A rotating wash arm hangs under a spindle flange and is clamped to it by screws from below. We need a piece for each side of the arm that guides it square under the flange while the screws go in. If the screws ever slacken, the pair must still pass on 50 N m of turning torque. The flange is stainless steel, 90 mm along the arm and 123 mm across it, with 15 mm corner radii. The arm is 110 mm wide, flat-sided, and centred on the spindle; its top touches the flange's underside. It is wet here at all times. Make 400 a year.

Each lug is a flat tab of 6 mm 304, laser cut, bevelled along its top edge and welded under the flange's edge. With its outer face flush with the 123 mm flange, 0.5 mm is left between lug and arm. That guides the arm in by hand and limits any twist to about 1°.

The flange's round corners leave 60 mm of straight edge, so the lug is 56 mm wide. It reaches 30 mm down, and its lower corners are rounded 8 mm so that the arm does not catch.

With loose screws, 50 N m presses on opposite ends of the two lugs: 50 / 0.056 m = 890 N. Even at the lower edge, carried by half the width, that is 27 N m on 28 × 6 mm, or 160 MPa. 304 yields at about 210 MPa, so this holds only if the weld goes through the full 6 mm: one that reaches 3 mm deep would see four times as much, 640 MPa.

A square top edge would not allow for that: the outer face is flush with the flange, and the arm leaves no room for a fillet inside. So the top edge has a 45° bevel from the outer face, 5 mm deep, which leaves a 1 mm land; the lug is welded right through from outside, and the root ground flush inside to keep the 0.5 mm. The same lug fits both sides of the arm, with its bevel outward.

The model, in OpenSCAD:

```openscad
// Saddle lug, drawn flat: y is up, z points away from the arm, and y = 0 is its top edge, which meets the flange's underside.

$fn = 96;

saddle_lug_w = 56;
saddle_lug_h = 30;
saddle_lug_t = 6;
saddle_lug_r = 8;
saddle_lug_bevel = 5;  // lets the weld through the full thickness; leaves a land of 1

half = saddle_lug_w / 2;
eps = 0.01;

module outline() {
    hull() {
        translate([-half, -saddle_lug_h + saddle_lug_r])
            square([saddle_lug_w, saddle_lug_h - saddle_lug_r]);
        for (side = [-1, 1])
            translate([side * (half - saddle_lug_r), -saddle_lug_h + saddle_lug_r])
                circle(r = saddle_lug_r);
    }
}

// top edge of the outer face
module bevel() {
    top = saddle_lug_t / 2;
    rotate([90, 0, 90])
        linear_extrude(height = saddle_lug_w + 2, center = true)
            polygon([
                [eps, top - saddle_lug_bevel - eps],
                [eps, top + eps],
                [-saddle_lug_bevel - eps, top + eps]
            ]);
}

difference() {
    linear_extrude(height = saddle_lug_t, center = true)
        outline();
    bevel();
}
```
